A drawbar slides this plunger 35 mm rearward to close three chuck jaws, at 120°. Sizes in mm, depths from the chuck's face, jaws open.
- Body bore: 156, from depth 8 to 96, then 165; a back plate at 139 ends the stroke.
- Jaw hooks: ears 14.95 thick, 48 wide, ending at depth 84; neck 20 with R3 roots; jaw shoulder 31.5 above the ear's inner face. That face is at radius 31.5 at depth 8, moving outward 8 per 35 of depth.
- Cover, rear at depth 8, with a fixed sleeve 53 across ending at depth 89.
- Draw screw: head 44 x 30, seated at depth 174, turned by a 19 hexagon key from the front.
- Retaining nut: M48 x 1.5, 26 long, flange seat at depth 200; M5 lock screw.
- Spindle bore: 70.
- Force: 82 kN either way, a million times.
- Quantity: 300 a year.

The grooves slide under about 140 MPa while the rear end needs a cut thread. So I use 20MnCr5, forged and turned, with the head case hardened and ground and the stem left soft.

The head is 155.95 mm across, 0.05 mm under its bore. Three T-grooves run right through it along the wedge angle. They are 15 mm high and 63 mm across, with half-round sides that spread the stress beyond the ears. The throat is 26 mm, to pass the neck's R3 roots, and the lips are up to 16 mm thick, 0.5 mm short of the jaw's shoulder.

A 164 mm collar meets the step in the body at the forward end, so the cylinder's push never reaches the cover. Its rear stands 35 mm before the back plate.

In front a 54 mm socket takes the sleeve, and a 25 mm passage lets the key through. The stem is 60 mm across; at the thread relief its wall carries 82,000/942, about 87 MPa.

CAD program (CadQuery, mm):

```python
"""Wedge plunger."""

import cadquery as cq
from math import atan, cos, degrees, radians, sin, tan

JAW_ANGLES = (0, 120, 240)
STROKE, JAW_STROKE = 35, 8
WEDGE = degrees(atan(JAW_STROKE / STROKE))
PLAY = 0.05  # in ground sliding fits
GAP = 0.5  # between faces that must not bear
BODY_T = 145
EDGE = 1
BORE_D = 156
REGISTER_DEPTH = 6
BACK_Z = REGISTER_DEPTH - BODY_T
KEYHOLE_DEPTH = 68
COVER_T = 8
SLEEVE_D = 53
PLUG_L = 16
PLUG_T = 5
PLUG_Z = -KEYHOLE_DEPTH - PLUG_T
SLEEVE_L = PLUG_L - PLUG_Z
PLUNGER_Z = -COVER_T - GAP
PLUNGER_L = PLUNGER_Z - BACK_Z - STROKE
COLLAR_D, COLLAR_T, COLLAR_RELIEF = 164, 8, 3  # stops the cylinder's push on a step in the body
STEP_Z = BACK_Z + STROKE + COLLAR_T
HOOK_R, HOOK_W, HOOK_T, NECK_W, LIP_T, ROOT_R = 31.5, 48, 15, 20, 16, 3
THROAT_W = NECK_W + 2 * ROOT_R
GROOVE_W = HOOK_W + HOOK_T
SOCKET_D, SOCKET_DEPTH, PASSAGE_D = SLEEVE_D + 2 * GAP, SLEEVE_L - COVER_T + 1, 25
STEM_D, STEM_OUT = 60, 69  # the stem, with its nut, ends so far behind the body
NUT_M = 48
NUT_L = 26
FLANGE_T = 14
UNDERCUT_W = 4
RUNOUT_D = 49
STEM_Z = FLANGE_T - BODY_T - STEM_OUT
LOCK_M = 5
LOCK_Z = STEM_Z + (NUT_L + UNDERCUT_W) / 2
DRAW_HEAD_D = 44
DRAW_HEAD_H = 30
END_FLOAT = 0.3
CHAMBER_D, CHAMBER_DEPTH = DRAW_HEAD_D + 2 * GAP, NUT_L + DRAW_HEAD_H + END_FLOAT
WEDGE_PLANE = cq.Plane(
    origin=(HOOK_R, 0, -COVER_T),
    xDir=(cos(radians(WEDGE)), 0, sin(radians(WEDGE))),
    normal=(-sin(radians(WEDGE)), 0, cos(radians(WEDGE))),
)  # x square to the wedge, z along it


def on_wedge(z, height=0):
    """The (x, z) of a place so high over the floor of the T-groove."""
    return HOOK_R + height / cos(radians(WEDGE)) - (z + COVER_T) * tan(radians(WEDGE)), z


MOUTH_IN, MOUTH_OUT = (on_wedge(PLUNGER_Z - EDGE, height)[0] for height in (0, HOOK_T))

collar = (
    cq.Workplane("XY", origin=(0, 0, STEP_Z))
    .circle(COLLAR_D / 2)
    .extrude(-COLLAR_T)
    .edges("%CIRCLE")
    .chamfer(EDGE / 2)
)
relief = cq.Workplane("XY", origin=(0, 0, STEP_Z)).circle(BORE_D / 2 - GAP).extrude(COLLAR_RELIEF)
barrel = (
    cq.Workplane("XY", origin=(0, 0, PLUNGER_Z))
    .circle((BORE_D - PLAY) / 2)
    .extrude(-(PLUNGER_L - COLLAR_T - COLLAR_RELIEF))
    .faces(">Z")
    .edges()
    .chamfer(EDGE)
)
stem = (
    cq.Workplane("XY", origin=(0, 0, PLUNGER_Z))
    .circle(STEM_D / 2)
    .extrude(STEM_Z - PLUNGER_Z)
    .faces("<Z")
    .edges()
    .chamfer(EDGE)
)

plunger = (
    collar.union(relief)
    .union(barrel)
    .union(stem)
    .faces(">Z")
    .workplane(origin=(0, 0, 0))
    .cboreHole(PASSAGE_D, SOCKET_D, SOCKET_DEPTH)
    # chamber for the screw's head, thread and relief for the nut
    .faces("<Z")
    .workplane(origin=(0, 0, 0))
    .circle(CHAMBER_D / 2)
    .cutBlind(-CHAMBER_DEPTH)
    .faces("<Z")
    .workplane(origin=(0, 0, 0))
    .circle(NUT_M / 2)
    .cutBlind(-NUT_L)
    .faces("<Z")
    .workplane(offset=-NUT_L, origin=(0, 0, 0))
    .circle(RUNOUT_D / 2)
    .cutBlind(-UNDERCUT_W)
)
plunger = plunger.cut(
    cq.Workplane("YZ", origin=(0, 0, LOCK_Z)).circle(LOCK_M / 2).extrude(-STEM_D)
)

# inclined T-grooves with half-round sides, each under a flat
groove = (
    cq.Workplane(WEDGE_PLANE)
    .moveTo(HOOK_T / 2, 0)
    .slot2D(GROOVE_W, HOOK_T, 90)
    .extrude(BODY_T, both=True)
    .moveTo((HOOK_T + LIP_T) / 2, 0)
    .rect(HOOK_T + LIP_T, THROAT_W)
    .extrude(BODY_T, both=True)
    .moveTo(HOOK_T + LIP_T + BORE_D / 2, 0)
    .rect(BORE_D, BORE_D)
    .extrude(BODY_T, both=True)
)

# their chamfered mouths
mouth_outline = (
    cq.Sketch()
    .rect(MOUTH_OUT - MOUTH_IN + 2 * EDGE, GROOVE_W + 2 * EDGE)
    .vertices()
    .fillet(HOOK_T / 2 + EDGE)
    .reset()
)
mouth = (
    cq.Workplane("XY", origin=((MOUTH_IN + MOUTH_OUT) / 2, 0, PLUNGER_Z))
    .placeSketch(mouth_outline)
    .extrude(-2 * EDGE, taper=45)
)

for angle in JAW_ANGLES:
    plunger = plunger.cut(groove.rotate((0, 0, 0), (0, 0, 1), angle))
for angle in JAW_ANGLES:
    plunger = plunger.cut(mouth.rotate((0, 0, 0), (0, 0, 1), angle))

result = plunger
```
